Each unit above the base of a stacked home battery is earthed through a pin in its connector. This part bonds that pin to the unit's steel floor. Sizes are from the pin's axis and the floor's upper face.

- Pin: its end is 10 mm across, faces up at 29.3 mm and is tapped M5.
- Stud: M5, welded to the floor 56 mm from the pin. Round its foot is a weld flange 6.5 mm across and 1 mm high. Its nut has a flange 11.8 mm across and must clamp this part firmly, with room for a socket spanner.
- The connector's plastic housing lies between them. It reaches 32 mm toward the stud and is up to 27.8 mm high.
- Everywhere at least 6 mm² of copper, or its equal, for fault current.
- Both joints are tightened from above.
- 60,000 a year, for indoor or sheltered sites at -10 to 55 °C.

The two joints lie 29.3 mm apart in height with a housing in between, so the strap is a Z: out over the housing, down behind it, and on to the stud. It is blanked from copper, bent twice and tinned.

The upright part stands 40 mm from the pin. That is 7 mm clear of the housing's end, and leaves 9 mm to the nut's flange for a socket spanner.

The stud's weld flange settles the thickness. If the strap were thinner than 1 mm, the nut would land on the flange and leave the copper loose. At 1.5 mm the nut always clamps copper. The hole there is 7 mm, to drop over the 6.5 mm flange; at the pin it is 5.5 mm for M5.

The strap is 14 mm wide. Its weakest section is at the larger hole: (14 - 7) x 1.5 = 10.5 mm², well over the 6 mm² asked for.

CAD program (CadQuery, mm):

```python
"""Earth strap. The origin is on the pin's axis at the pin's end, 29.3 above the floor; x points to the stud."""

import cadquery as cq

CLEAR = {3: 3.4, 4: 4.5, 5: 5.5, 6: 6.6}
STUD_FLANGE, STUD_HOLE = (6.5, 1), 7  # a weld stud's flange, and the hole that clears it
SHEET = 1.2
FLOOR_Z = 1
FLOOR_TOP = FLOOR_Z + SHEET
BAR_W = 14
EARTH_Y = -36
PIN_TAIL = 33
EARTH_STUD_Y, EARTH_STRAP_T = -92, STUD_FLANGE[1] + 0.5  # the nut clamps the strap, clear of the stud's flange

centres, drop = EARTH_Y - EARTH_STUD_Y, PIN_TAIL - EARTH_STRAP_T - FLOOR_TOP
t = EARTH_STRAP_T  # also the inside bend radius
web = centres - 16
left, right = web - t / 2, web + t / 2  # the faces of the web
end = centres + BAR_W / 2

# a Z from a hole at the origin to one at x = centres, which lies lower by drop
strap = (
    cq.Workplane("XZ")
    .moveTo(-BAR_W / 2, t)
    .lineTo(right - 2 * t, t)
    .tangentArcPoint((right, -t), relative=False)
    .lineTo(right, -drop + 2 * t)
    .tangentArcPoint((right + t, -drop + t), relative=False)
    .lineTo(end, -drop + t)
    .lineTo(end, -drop)
    .lineTo(left + 2 * t, -drop)
    .tangentArcPoint((left, -drop + 2 * t), relative=False)
    .lineTo(left, -t)
    .tangentArcPoint((left - t, 0), relative=False)
    .lineTo(-BAR_W / 2, 0)
    .close()
    .extrude(BAR_W / 2, both=True)
)

strap = (
    strap.copyWorkplane(cq.Workplane("XY", origin=(0, 0, t)))
    .pushPoints([(0, 0)])
    .hole(CLEAR[5])
    .pushPoints([(centres, 0)])
    .hole(STUD_HOLE)
)

result = strap
```
